A cordless floor cleaner carries its battery in a bay closed from below by a screwed door. This part stops the pack from rattling. Datum: the centre of the bay, on the door's inner face.

- The pack is 37 mm wide, 70 mm long and weighs 200 g. Its long edges are rounded to 9.2 mm, so only an 18.6 mm wide strip of its underside is flat.
- With the door shut, 1.0 mm is left between pack and door.
- The bay is 39 x 71.8 mm.
- The door's two screws stand 40 mm from the datum along the pack and 13 mm to either side.
- In use the pack's weight rests on this part, with vibration from motors and floor joints.
- The door is opened only to change the battery. This part is glued to the door's inner face and comes away with it.
- 100,000 a year.

The pack has to be held without play across a 1.0 mm gap that varies with the mouldings and the pack's wrapping. A soft sheet absorbs that variation, so I use foam, die cut, with no mould to pay for. At 1.5 mm free thickness it is squeezed by 0.5 mm, a third, and still presses if the gap grows by a few tenths.

It is 56 mm long, which leaves 7 mm at each end of the pack and stays well clear of the door screws. At 30 mm wide it covers the flat strip and laps 5.7 mm onto each rounded edge, so a pack lying slightly off centre still rests on it. The pack's 2 N over the flat 18.6 x 56 mm is only 2 kPa, which soft foam carries easily. The corners have a 3 mm radius, because square ones lift first.

The model, in CadQuery:

```python
"""Battery pad."""

import cadquery as cq

thickness = 1.5

result = cq.Workplane("XY").box(30, 56, thickness, centered=(True, True, False)).edges("|Z").fillet(3)
```
